Each folding boom of a drone turns on a steel shoulder screw of 4.97 mm, and the aluminium lug round it needs a bearing at top and bottom. The lug is 21.8 mm high, has a 7 mm H7 bore and a rounded end of 6 mm radius. It grows from the boom's collar, whose flat face stands 5 mm from the screw's axis and rises past the lug's top and bottom. It stands in a fork's slot, 24 mm high, and must turn there by hand without rubbing aluminium on aluminium, yet with hardly any play up and down. In flight the boom is locked, and each bearing may see 1,500 N sideways while standing still. Dust gets in, and nobody will oil it. At two a boom, 600 are used a year.

The load comes at rest and the only motion is a slow one by hand, which suits a plain bush of phosphor bronze, turned from bar. It is flanged, so that one piece takes both the sideways load and the rubbing on the fork.

Two 1 mm flanges on the 21.8 mm lug make 23.8 mm, which leaves 0.1 mm at each face of the slot. The flange is 9.5 mm across, which stays within the lug's 12 mm end and clears the collar by 0.25 mm. The body goes 5 mm into the lug, and 1,500 N on 4.97 x 5.5 mm of bore is about 55 MPa.

The outside is 7.04 mm, a press fit in the lug. I bore it 5.05 mm, so that it still clears the screw after the press has closed it slightly. Chamfers of 0.3 mm lead the bush into the lug, and the screw into the first bush, which it enters at the flange. It enters the second at the body's end, where a sharp edge could catch the screw's shoulder, so the bore has a chamfer of 0.2 mm there. The chamfers at its two ends leave 5.5 mm of the 6 mm bore to carry the load.

The model, in OpenSCAD:

```openscad
// Fold bush.

$fn = 96;

BUSH_BORE = 5.05;
BUSH_OD = 7;
BUSH_IN = 5;
BUSH_FLANGE = 1;
BUSH_FLANGE_D = 9.5;
BUSH_TIGHT = 0.04;
BUSH_LEAD_IN = 0.3;
BUSH_END_LEAD_IN = 0.2;  // in the bore at the body's end, where the screw enters the second bush
BUSH_END_CHAMFER = 0.3;  // around the outside of the body's end


module flanged_bush(bore, d, length, flange, thick) {
    rotate_extrude()
        polygon([
            // body's end
            [bore / 2 + BUSH_END_LEAD_IN, -length],
            [d / 2 - BUSH_END_CHAMFER, -length],
            [d / 2, -length + BUSH_END_CHAMFER],
            // flange
            [d / 2, 0],
            [flange / 2, 0],
            [flange / 2, thick - BUSH_LEAD_IN],
            [flange / 2 - BUSH_LEAD_IN, thick],
            // bore
            [bore / 2 + BUSH_LEAD_IN, thick],
            [bore / 2, thick - BUSH_LEAD_IN],
            [bore / 2, -length + BUSH_END_LEAD_IN],
        ]);
}


flanged_bush(BUSH_BORE, BUSH_OD + BUSH_TIGHT, BUSH_IN, BUSH_FLANGE_D, BUSH_FLANGE);
```
